A pneumatic gripper needs an end cover for its cylinder that also carries the pivot of its two jaw levers. Datum: the cylinder's end face and axis.

1. The bore is 28 mm. A recess in its mouth, 30.3 mm wide and 2 mm deep, holds a 28 × 1.5 mm O-ring that seals the cover. Two 4 mm tie rods pass at (16, 16) and (-16, -16) mm.
2. A 9.95 mm piston rod passes through, with a lip seal of 10 × 16 × 4.5 mm. Air for opening enters by an M5 fitting at the side.
3. The pivot pin, 6 × 32 mm, lies 88 mm out. The levers beside each other are 22.1 mm wide.
4. The cam pin, 5 × 32 mm, moves from 32 to 41 mm out and must stay square.
5. The jaw blades pass 13 mm above and below the axis.
6. The jaws are pulled sideways, along the pins, by 130 N at 150 mm beyond the pivot.
7. A million cycles a year; 300 grippers a year.

Cover, rod guide and pivot must stay in line, so they are one piece, milled from 7075. The rod and cam pin slide on bare aluminium, so wear there needs a test.

The cover is a 44 mm square, 12 mm thick. Its 27.95 mm spigot centres it in the bore and holds the rod seal. A 2.5 mm hole brings air from the M5 port past the seal to the piston.

Two prongs run out to 98 mm, 34 mm wide overall, with a gap of 22.3 mm that leaves the levers 0.2 mm of play. At 18 mm high they stay clear of the blades. The pivot hole is reamed in line through both, 0.02 mm under size, to grip the pin.

Slots 5.05 mm wide guide both ends of the cam pin, so it can't twist. They run past both ends of the 9 mm stroke.

The slot is also the weakest section. If each prong took half the pull alone, 65 N × 207 mm / 74 mm³ = 180 MPa. That is why I use 7075 and not 6061.

The model, in build123d:

```python
"""Gripper fork."""

from collections import namedtuple
from build123d import *

X = Vector(1, 0, 0)
Y = Vector(0, 1, 0)
LEAD = 0.5  # lead-in of bores, seats and shaft ends
PRESS = 0.02
GRIP_SQUARE = 44
GRIP_CORNER = 6
TIE_AT = 16
BARREL_BORE = 28
PISTON_ROD_D = 10
TONGUE_T = 6
ROD_SEAL_D = 16
ROD_SEAL_L = 4.5
FORK_SPIGOT = 6
FORK_AIR_R = 10.7
FORK_T, FORK_L, FORK_W, FORK_H, PIVOT_OUT, PIVOT_D, CAM_D, CAM_R = 12, 98, 34, 18, 88, 6, 5, 56
GRIP_STROKE, CAM_SPARE = 9, (0.75, 2)  # the slots run on past both ends of the stroke, so the air always sets the grip
LEVER_T = 7.94


def block(xs, ys, zs, mode=Mode.ADD):
    with Locations((sum(xs) / 2, sum(ys) / 2, sum(zs) / 2)):
        Box(abs(xs[1] - xs[0]), abs(ys[1] - ys[0]), abs(zs[1] - zs[0]), mode=mode)


def span(width, middle=0):
    return middle - width / 2, middle + width / 2


def rod(d, at, along, length, mode=Mode.ADD):
    add(Solid.make_cylinder(d / 2, length, Plane(at, z_dir=along)), mode=mode)


def slot(at, along, into, length, width, depth, mode=Mode.SUBTRACT):
    with BuildSketch(Plane(at, x_dir=along, z_dir=into)) as sketch:
        SlotOverall(length, width)
    extrude(sketch.sketch, depth, mode=mode)


Bore = namedtuple("Bore", "at along d depth through tap pitch tap_depth seat seat_depth lead fit", defaults=(0, 0, 0, 0, 0, 0, False))
PITCH = {3: 0.5, 4: 0.7, 5: 0.8, 6: 1, 8: 1.25, 10: 1.5, 12: 1.75, 16: 2}
TAP_DRILL = {3: 2.5, 4: 3.3, 5: 4.2, 6: 5, 8: 6.8, 10: 8.5, 12: 10.2, 16: 14}
CLEARANCE = {3: 3.4, 4: 4.5, 5: 5.5, 6: 6.6, 8: 9, 10: 11, 16: 17.5}
COUNTERBORE = {3: 6.5, 4: 8, 5: 9.5, 6: 11, 8: 14.5}


def plain(d, depth, along, points, through=True):
    return [Bore(Vector(p), along, d, depth, through) for p in points]


def clear(m, depth, along, points, seat=0):
    return [Bore(Vector(p), along, CLEARANCE[m], depth, True, seat=COUNTERBORE[m] if seat else 0, seat_depth=seat) for p in points]


def tapped(m, depth, along, points, through=False, pitch=None):
    drill = round(m - pitch, 1) if pitch else TAP_DRILL[m]
    pitch = pitch or PITCH[m]
    return [Bore(Vector(p), along, drill, depth + (0 if through else 3 * pitch), through, m, pitch, depth) for p in points]


def reamed(d, depth, along, points, through=True, lead=LEAD):
    return [Bore(Vector(p), along, d, depth, through, lead=lead, fit=True) for p in points]


def drill(holes):
    tools = []
    for h in holes:
        mouth = Plane(h.at, z_dir=h.along)
        tools += [Solid.make_cylinder(d / 2, deep, mouth) for d, deep in ((h.d, h.depth), (h.tap, h.tap_depth), (h.seat, h.seat_depth)) if d]
        if h.fit and not h.through and h.d < 12:
            tools.append(Solid.make_cylinder(round(h.d - 0.2, 1) / 2, h.depth + 1, mouth))  # the drill runs on under the reamer
        if h.lead:
            tools.append(Solid.make_cone(h.d / 2 + h.lead, h.d / 2, h.lead, mouth))
    add(tools, mode=Mode.SUBTRACT)


def at_x(x, points):
    return [(x, u, v) for u, v in points]


def diagonal(u, v):
    return [(u, v), (-u, -v)]


TIE_SPOTS = diagonal(TIE_AT, TIE_AT)
LEVER_Y = TONGUE_T / 2 + 0.1 + LEVER_T / 2
FORK_GAP = 2 * LEVER_Y + LEVER_T + 0.2
FORK_TIES = clear(4, FORK_T, -X, at_x(0, TIE_SPOTS))
FORK_PORT = tapped(5, 6, -Y, [(-FORK_T / 2, GRIP_SQUARE / 2, 0)])[0]._replace(depth=GRIP_SQUARE / 2 - FORK_AIR_R + 1.5)
FORK_GLAND = Bore(X * FORK_SPIGOT, -X, PISTON_ROD_D, FORK_T + FORK_SPIGOT, True, seat=ROD_SEAL_D, seat_depth=ROD_SEAL_L, fit=True)
FORK_PIVOT = reamed(PIVOT_D - PRESS, FORK_W, Y, [(-PIVOT_OUT, -FORK_W / 2, 0)])
FORK_HOLES = FORK_TIES + FORK_PIVOT + [FORK_PORT, FORK_GLAND] + plain(2.5, FORK_SPIGOT + FORK_T / 2, -X, [(FORK_SPIGOT, FORK_AIR_R, 0)], through=False)
PIN_WAY_X, PIN_WAY_W = (CAM_R - PIVOT_OUT - GRIP_STROKE - CAM_SPARE[1], CAM_R - PIVOT_OUT + CAM_SPARE[0]), CAM_D + 0.05

with BuildPart() as fork:
    with BuildSketch(Plane.YZ):
        RectangleRounded(GRIP_SQUARE, GRIP_SQUARE, GRIP_CORNER)
    extrude(amount=-FORK_T)
    rod(BARREL_BORE - 0.05, (0, 0, 0), X, FORK_SPIGOT)
    block((-FORK_L, -FORK_T), span(FORK_W), span(FORK_H))
    block((-FORK_L, -FORK_T), span(FORK_GAP), span(FORK_H), Mode.SUBTRACT)
    slot((sum(PIN_WAY_X) / 2, -FORK_W / 2, 0), X, Y, PIN_WAY_X[1] - PIN_WAY_X[0] + PIN_WAY_W, PIN_WAY_W, FORK_W)  # both ends of the cam pin run here, so it can't twist
    drill(FORK_HOLES)

result = fork.part
```
